- Keeps hosed water out of the resolver's room at the back of a small servo motor.
- Lies in a recess 1 mm deep, cut 57 mm across into a 55 mm square end face, so the recess is open on the four flat sides.
- The room inside is 45 mm across, and the gasket may not hang into it beyond that circle.
- A flat metal cover presses it down until the cover meets the corner pads.
- Screw counterbores, 5.8 mm across on a 55 mm circle, narrow the sealing land to 1.8 mm at four places. Three clamp pockets, 8.5 mm across on a 43 mm circle, also cut into it; one leaves 2.1 mm to the frame's side.
- The frame can reach 110 °C.
- It must stay in place when the cover comes off for service.
- 1,500 a year.

With the gap fixed at 1 mm by the pads, thickness is the free choice. Foam of 1.5 mm is squeezed by a third, which closes it over small errors in the faces without bowing the cover. Solid rubber would need far more force for the same squeeze. A closed-cell silicone grade stands the heat and doesn't soak up water.

The outline follows the recess 0.2 mm back from every edge, so the foam doesn't bulge out at the open sides or ride up on the pads. The hole matches the 45 mm room and keeps the full land, which matters beside the counterbores.

A steel-rule die cuts the shape from self-adhesive sheet. The adhesive holds it to the cover.

The part in CadQuery (millimetres):

```python
"""Cover gasket."""

import cadquery as cq

SIZE = 55
GASKET_T = 1.5
GASKET_INSET = 0.2
GASKET_ROOM_D = 57  # the gasket's recess leaves four corner pads, on which the cover is screwed down
ROOM_D = 45

# The frame's square with its corners turned off
gasket = (
    cq.Workplane("XY")
    .rect(SIZE - 2 * GASKET_INSET, SIZE - 2 * GASKET_INSET)
    .extrude(GASKET_T)
    .intersect(cq.Workplane("XY").circle(GASKET_ROOM_D / 2 - GASKET_INSET).extrude(GASKET_T))
    .faces(">Z")
    .workplane(origin=(0, 0, GASKET_T))
    .hole(ROOM_D)
)

result = gasket
```
